Job: carry the torque of the floor-axis motor to the large gear of a hollow reducer.

Datum is the motor's mounting face, with distances along the shaft. The shaft is Ø24, runs from a collar at 5 mm to its end at 45 mm, and has an 8 × 7 × 28 mm parallel key centred at 25 mm. An M6 thread in its end takes a screw with a 32 mm washer. The large gear has 120 teeth of module 1.5, 20°, without profile shift. Its teeth lie between 29 and 45 mm, and its axis is 114.75 mm from the shaft's.

The pinion goes in with the motor, through a 58 mm hole. It turns at up to 3,900 rpm in oil and carries 20 Nm at peak, in both directions. We can't grind teeth. Make 1,500 a year.

The centre distance settles the teeth: 2 × 114.75 / 1.5 − 120 = 33. The tip circle is 52.5 mm, which passes the 58 mm hole.

At 20 Nm the tooth force is 20 / 0.02475 = 810 N, so strength is easy. Wear at 10 m/s and constant reversing is the real duty. I hob the teeth in 16MnCr5 and case harden them. They stay as hardened, so each tooth is thinned by 0.05 mm to leave room for distortion; only the seats are ground.

The teeth are 18 mm wide, from 28 to 46 mm, and overlap the mate by 1 mm at each end. A Ø40 hub fills the space back to the shaft's collar. It is smaller than the root circle, so the hob runs out freely, and it leaves 4.8 mm of steel over the keyway. The bore end stands 1 mm past the shaft, so the washer clamps the pinion against the collar.

The part in CadQuery (millimetres):

```python
"""Axis 1 pinion."""

from math import acos, cos, degrees, pi, radians, sin, tan
import cadquery as cq


def polar(r, angle):
    return r * cos(radians(angle)), r * sin(radians(angle))


LEAD_IN = 0.5
SHAFT = 24
SHAFT_COLLAR = 5
PINION_1 = (1.5, 33, 0, 0.05, 20)  # m, z, shift, play, angle
KEY_W, KEY_H = 8, 7
HUB_D = 40
TEETH = (28, 46)

key_depth = KEY_H / 2 + 0.5
keyway_top = SHAFT / 2 + KEY_H - key_depth + 0.2


def flank(gear, addendum=1):
    """Radius and half angle of an involute tooth, from root to tip."""
    m, z, shift, play, angle = gear
    pitch, low, high = (m * (z / 2 + h) for h in (0, shift - 1.25, shift + addendum))
    base = pitch * cos(radians(angle))
    involute = lambda r: tan(acos(base / max(r, base))) - acos(base / max(r, base))
    half = (m * (pi / 2 + 2 * shift * tan(radians(angle))) - play) / (2 * pitch) + involute(pitch)
    radii = [low, base, (base + high) / 2, high]
    return [(r, half - involute(r)) for r in radii]


def spur_outline(gear, height):
    """A spur gear's section, with a tooth on +X."""
    count = gear[1]
    side, step = flank(gear), 360 / count
    outline = cq.Workplane("XY", origin=(0, 0, height))
    for k in range(count):
        rise = [polar(r, k * step - degrees(a)) for r, a in side]
        fall = [polar(r, k * step + degrees(a)) for r, a in side]
        outline = outline.lineTo(*rise[0]) if k else outline.moveTo(*rise[0])
        outline = (
            outline.lineTo(*rise[1])
            .threePointArc(rise[2], rise[3])
            .lineTo(*fall[3])
            .threePointArc(fall[2], fall[1])
            .lineTo(*fall[0])
        )
    return outline.close()


hub = (
    cq.Workplane("XY", origin=(0, 0, SHAFT_COLLAR))
    .circle(HUB_D / 2)
    .extrude(TEETH[0] - SHAFT_COLLAR)
)
keyway = cq.Workplane("XY", origin=(0, 0, SHAFT_COLLAR)).box(
    keyway_top, KEY_W, TEETH[1] - SHAFT_COLLAR, centered=(False, True, False)
)

result = (
    spur_outline(PINION_1, TEETH[0])
    .extrude(TEETH[1] - TEETH[0])
    .union(hub)
    .faces(">Z")
    .workplane(origin=(0, 0, TEETH[1]))
    .hole(SHAFT)
    # a lead-in chamfer on each standing edge
    .faces("<Z")
    .edges()
    .chamfer(LEAD_IN)
    .faces(">Z")
    .edges(cq.selectors.NearestToPointSelector((0, 0, TEETH[1])))
    .chamfer(LEAD_IN)
    .cut(keyway)
)
```
